Steam from a bath at up to 100 °C must not leak between two stainless parts of its pump head: a flat plate below, and above it a folded box, 100 x 144 mm outside. The box's edges are bent up with an outer radius of 3 mm, so its floor is flat over 94 x 138 mm. The plate has an opening of 86 x 130 mm, its corners cut off by 12 mm, centred under the floor. Measured from the floor's centre, four M3 screws at (±42, ±62) clamp them. Each passes through a loose steel spacer, 5 mm in diameter, which holds the faces 2 mm apart. You design the seal in that gap. Nuts 15 mm across their corners sit under the floor at (35, 30), (0, 55.5) and (28, 56.5), and must stay free, as must a 14 mm ring at (0, -52). The seal is fitted from below, over a 24 mm float that hangs at (0, -52) and two 8 mm rods at (±37, -18). The sheet is thin, so the seal mustn't need much force. The joint is opened now and then for service. One per bath, 1,500 a year.

Thin sheet bows between four small screws, so the seal has to be soft. I use closed-cell silicone sponge, good for 200 °C and steam. At 3 mm thick it is squeezed by a third when the faces meet the 2 mm spacers, which follows some bowing without much force.

The outline is the box's own, 100 x 144 mm. The opening is the plate's, 86 x 130 mm, which leaves a 7 mm band and just clears the nut at (35, 30). The box's bent edges rise from the outer 3 mm of the band, so 4 mm of it gets the full squeeze. The opening lets the float by with 1 mm to spare. Its corners are cut off by 12 mm. With square corners the opening would run into the spacers' holes, whose centres lie inside that rectangle. With the cut, 3.2 mm of sponge remains between hole and opening, enough for a steel-rule die to cut cleanly.

Four 5 mm holes fit round the loose spacers and hold them in place while plate and box are brought together. Once the screws are through, the spacers keep the gasket from shifting.

The model, in FreeCAD:

```python
"""Gasket under the riser, which is the box above the joint. The origin is the middle of the box's floor in x and y, and the gasket's underside in z."""

import FreeCAD as App
import Part
from FreeCAD import Vector

GASKET = 3
STOP_D = 5


def pairs(x, *ys):
    return [(side * x, y) for y in ys for side in (-1, 1)]


HEAD_Y = 150  # y of the riser's middle, on the same scale as PILLARS
RISER_W = 100
RISER_L = 144
PILLARS = pairs(42, 88, 212)


def flat(size, thickness, opening, *holes):
    """A flat piece with rounded corners, an opening and round holes, about the riser's middle."""
    width, length, middle = size
    corner = Vector(-width / 2, middle - HEAD_Y - length / 2, 0)
    plate = Part.makeBox(width, length, thickness, corner)
    uprights = [e for e in plate.Edges if e.BoundBox.ZLength > thickness / 2]
    plate = plate.makeFillet(3, uprights)
    cuts = [opening.extrude(Vector(0, 0, thickness))]
    for d, places in holes:
        for x, y in places:
            cuts.append(Part.makeCylinder(d / 2, thickness, Vector(x, y - HEAD_Y, 0)))
    return plate.cut(cuts)


def throat():  # opening under the riser
    x = (RISER_W - 14) / 2
    y = (RISER_L - 14) / 2
    c = 12
    points = [
        (x, y - c),
        (x - c, y),
        (c - x, y),
        (-x, y - c),
        (-x, c - y),
        (c - x, -y),
        (x - c, -y),
        (x, c - y),
    ]
    outline = [Vector(px, py, 0) for px, py in points]
    return Part.Face(Part.makePolygon(outline + outline[:1]))


result = flat((RISER_W, RISER_L, HEAD_Y), GASKET, throat(), (STOP_D, PILLARS))
Part.show(result)
```
